Behind the plastic front of a drive tray, radio noise must be stopped while 0.7 l/s of air gets through, with no air hole over 6 mm across. From the tray's centre, underside and front face: the frame's back ribs end 20 mm back, its sides are 101.4 mm apart, and its top has a groove 9.1 to 9.9 mm back, down to 26.2 mm up. A steel pan's walls stand 102.2 mm apart and its floor is 0.8 mm up; 2.2 mm screws pass through pan and frame 17.5 mm back, 7.15 and 21.4 mm up. The drive begins 25 mm back. This piece also carries a 0.1 mm strip of 16 contact fingers on top of the frame, 27 mm up, each 2.5 mm wide, 6.6 mm apart and rising between 12 and 18 mm back. Nothing rigid may pass 27.8 mm. Make 200,000 a year.

The gap between frame and pan is 0.4 mm a side, which sets the sheet: stainless 304, 0.4 mm, from a progressive die. It needs no plating and can be spot-welded to the finger strip.

The web has 75 holes of 4.3 x 3.4 mm, 5.2 mm across their rounded corners. The bars between them are 0.95 and 1.0 mm wide, more than twice the sheet's thickness, so they punch cleanly. Web and drive stay 4.6 mm apart. Lower ears that ended 10.6 mm up would leave a slit of 1.3 x 8.4 mm beside each wall, which misses the 6 mm limit: it is 8.5 mm across. So each lower ear runs on to 13.4 mm up, the added part reaching forward only to 18.5 mm back, clear of the lever's claws. That leaves a slit of 1.3 x 5.6 mm, 5.7 mm across.

At the top the sheet folds forward into a flange that ends 27.5 mm up, with a 3.3 x 6.9 mm window for each finger. Its front lip hooks into the frame's groove with 0.2 mm of play each way. At the bottom a foot lies on the pan's floor. Four ears fold forward between frame and pan, where the screws clamp them and earth the shield.

The part in CadQuery (millimetres):

```python
"""Shield. A vented web behind the bezel, a flange over the finger strip, a foot on the pan's floor, and four ears that the screws earth to the pan."""

import cadquery as cq

DRIVE_W = 101.6
SIDE_HOLE_RISE = 6.35
PAN_T = 0.8
WALL_X = DRIVE_W / 2 + 0.3
WALL_Y = 18.5
TAB_Y = 14.4
TAB_H = 10.6
TOP_TAB_Z = (19, 24.4)
SCREW_Z = PAN_T + SIDE_HOLE_RISE
HEIGHT = 27
DEPTH = 20
MID = HEIGHT / 2
PLATE = 2.3
REBATE = 0.8
SCREW_HOLE = 2.6
SCREW_Y, SCREW_LEVELS = 17.5, (SCREW_Z, 21.4)
SHIELD_T, SHIELD_R, SHIELD_W, LIP_Y, LIP_Z = 0.4, 0.4, 104.6, 9.3, HEIGHT - REBATE
SEAT_X, SHIELD_EARS, SHOULDER_Z = WALL_X - SHIELD_T, ((3.4, TAB_H), (TOP_TAB_Z[0], 23.7)), 24.8
WEB_X, FOOT_Y = SEAT_X - SHIELD_R - 0.5, 23.5
EAR_TOP = 13.4  # the lower ears run on above TAB_H to shorten the slit beside the wall, but only behind WALL_Y, clear of the lever's claws
VENT, VENT_PITCH, VENT_COUNT, PUNCH_R = (4.3, 3.4), (5.25, 4.4), (15, 5), 0.3
FINGERS = 16
FINGER_PITCH = 6.6
FINGER_T = 0.1
FINGER_WINDOW_W, FINGER_WINDOW_Y = 3.3, (12, 18.9)
FLANGE_Z = HEIGHT + FINGER_T


def outline(corners):
    """A face through corners (u, v) or (u, v, radius)."""
    points = [c[:2] for c in corners]
    face = cq.Sketch().polygon(points + points[:1])
    for u, v, radius in (c for c in corners if len(c) == 3):
        face = face.reset().vertices(cq.selectors.NearestToPointSelector((u, v, 0))).fillet(radius)
    return face.reset()


def sided(side, corners):
    """Corners of the right side (1), or their mirror image on the left (-1)."""
    return [(side * u, *rest) for u, *rest in corners]


def prism(plane, corners, amount):
    return plane.placeSketch(outline(corners)).extrude(amount)


def at_x(x):
    return cq.Workplane("YZ", origin=(x, 0, 0))


def at_y(y):
    """Sketched in x and z; its normal points to the front."""
    return cq.Workplane("XZ", origin=(0, y, 0))


def at_z(z):
    return cq.Workplane("XY", origin=(0, 0, z))


def shoulder():
    """Where the web widens into the flange, on the right."""
    return [(WEB_X, SHOULDER_Z, 0.5), (SHIELD_W / 2, SHOULDER_Z, 0.5)]


top, back, bend = FLANGE_Z + SHIELD_T, DEPTH + SHIELD_T, SHIELD_R + SHIELD_T
edge = [(WEB_X, PLATE), *shoulder(), (SHIELD_W / 2, HEIGHT - 1)]
flange = [(back, HEIGHT - 1), (back, top, bend), (LIP_Y, top, bend), (LIP_Y, LIP_Z), (LIP_Y + SHIELD_T, LIP_Z),
          (LIP_Y + SHIELD_T, FLANGE_Z, SHIELD_R), (DEPTH, FLANGE_Z, SHIELD_R), (DEPTH, HEIGHT - 1)]
foot = [(DEPTH, PLATE), (DEPTH, PAN_T, bend), (FOOT_Y, PAN_T), (FOOT_Y, PAN_T + SHIELD_T), (back, PAN_T + SHIELD_T, SHIELD_R), (back, PLATE)]
lug = [(WEB_X, back), (WALL_X, back, bend), (WALL_X, TAB_Y), (SEAT_X, TAB_Y), (SEAT_X, DEPTH, SHIELD_R), (WEB_X, DEPTH)]
short_lug = [*lug[:2], (WALL_X, WALL_Y), (SEAT_X, WALL_Y), *lug[4:]]

shield = (
    prism(at_y(back), edge + sided(-1, reversed(edge)), SHIELD_T)
    .union(prism(at_x(-SHIELD_W / 2), flange, SHIELD_W))
    .union(prism(at_x(-WEB_X), foot, 2 * WEB_X))
)
for side in (-1, 1):
    for z0, z1 in SHIELD_EARS:
        shield = shield.union(prism(at_z(z0), sided(side, lug), z1 - z0))
    shield = shield.union(prism(at_z(TAB_H), sided(side, short_lug), EAR_TOP - TAB_H))

screw_holes = (
    at_x(0)
    .pushPoints([(SCREW_Y, z) for z in SCREW_LEVELS])
    .circle(SCREW_HOLE / 2)
    .extrude(SHIELD_W / 2, both=True)
)
finger_windows = (
    cq.Workplane("XY", origin=(0, sum(FINGER_WINDOW_Y) / 2, FLANGE_Z))
    .rarray(FINGER_PITCH, 1, FINGERS, 1)
    .rect(FINGER_WINDOW_W, FINGER_WINDOW_Y[1] - FINGER_WINDOW_Y[0])
    .extrude(SHIELD_T)
    .edges("|Z")
    .fillet(PUNCH_R)
)
vents = (
    cq.Workplane("XZ", origin=(0, back, MID))
    .rarray(*VENT_PITCH, *VENT_COUNT)
    .rect(*VENT)
    .extrude(SHIELD_T)
    .edges("|Y")
    .fillet(PUNCH_R)
)

result = shield.cut(screw_holes).cut(finger_windows).cut(vents)
```
